Under the water plant and wash chamber of a carrier washer lies one pan, which must catch a leak before it reaches the cleanroom floor.

- The base frame's opening is 1,860 mm wide and 1,560 mm deep. Three joists cross it at 500 mm pitch, level with the frame's top.
- Skids stand in the pan, over the joists. The plate that they carry has its underside 52 mm above the joists, and drips must be able to run in under it.
- The tank can lose up to 70 litres of water at 60 °C. A 5-litre canister of detergent may leak too.
- A leak sensor's tip hangs 1 mm above the pan's floor.
- A drain boss, 42 mm across with an M27 × 2 thread, goes under the floor, 410 mm right of the middle and 700 mm behind it.
- 30 a year.

The pan has to hold a whole tank. I fold it from 2 mm 304 sheet, 1,850 × 1,550 mm, which leaves 5 mm to the frame on every side. Its edges are 40 mm high, so it holds 1,846 × 1,546 × 38 mm = 108 litres, against the 70 that the tank can lose. The edges end 12 mm below the plate above, and drips from the plate can still run in.

The blank is laser cut, its four edges are folded up, and the corners are welded shut. The folds also stiffen the sheet where it reaches out beyond the joists.

The floor is flat, so a small leak spreads to the sensor. One millimetre of water, about 3 litres, reaches its tip.

The only hole is for the drain. At 29 mm it clears the M27 thread by 1 mm all round, while the 42 mm boss still has a broad ring of sheet to be welded to.

CAD program (CadQuery, mm):

```python
"""Leak pan."""

import cadquery as cq

PAN, PAN_T, PAN_DRAIN_AT = (1850, 1550, 40), 2, (410, 700)
BOSS_HOLE_PLAY = 2
PORT_THREAD = 27


def bend_radius(t):
    return t if t < 3 else 1.5 * t


def folded(length, span, depth, t):
    """Sheet of thickness t with its two ends along x bent square up, run out over span along y."""
    outer = (
        cq.Workplane("XY")
        .box(length, span, depth, centered=(True, True, False))
        .faces("<Z").edges("|Y").fillet(bend_radius(t) + t)
    )
    inner = (
        cq.Workplane("XY", origin=(0, 0, t))
        .box(length - 2 * t, span, depth - t, centered=(True, True, False))
        .faces("<Z").edges("|Y").fillet(bend_radius(t))
    )
    return outer.cut(inner)


def tray(length, width, depth, t):
    """Sheet with four edges folded up; the corners are welded shut."""
    bend = 2 * (t + bend_radius(t))
    ends = folded(length, width - bend, depth, t)
    sides = folded(width, length - bend, depth, t).rotate((0, 0, 0), (0, 0, 1), 90)
    return ends.union(sides)


def make_leak_pan():
    drain = (
        cq.Workplane("XY")
        .center(*PAN_DRAIN_AT)
        .circle((PORT_THREAD + BOSS_HOLE_PLAY) / 2)
        .extrude(PAN_T)
    )
    return tray(*PAN, PAN_T).cut(drain)


result = make_leak_pan()
```
